In a toy quadcopter the battery slides lengthwise into a smooth bay and has to stay there in flight, yet come out by hand without tools. The bay is 9.5 mm high, from its floor to the flat underside of a plastic plate. The cells are 42 x 25 mm, weigh 14 g and vary from 7 to 8 mm in thickness. This part takes up the remaining 1.5 to 2.5 mm and supplies the grip. It sits in the middle of the plate's underside and must stay on it when a cell is pushed past. The owner will change cells many times. We need 200,000 a year.

The gap varies by 1 mm from cell to cell, so the part has to be soft: a 3 mm foam pad, squeezed by 0.5 mm on the thinnest cell and 1.5 mm on the thickest. Microcellular polyurethane presses with about 30 kPa at a quarter of its thickness.

A pad of 14 x 14 mm then gives 0.03 x 195 = 5.9 N. With friction of about one half, that holds some 3 N, twenty times the weight of the cell, and a hand still overcomes it easily. A thin cell gets less, which a test has to settle.

It is cut from self-adhesive strip on a steel-rule die, so it needs no glue at the bench. The corners are rounded to 1 mm, because a sharp corner is where a pad starts to peel.

The model, in CadQuery:

```python
"""Cell pad."""

import cadquery as cq

FOAM, FOAM_CORNER = (14, 14, 3), 1

result = (
    cq.Workplane("XY")
    .box(*FOAM, centered=(True, True, False))
    .edges("|Z")
    .fillet(FOAM_CORNER)
)
```
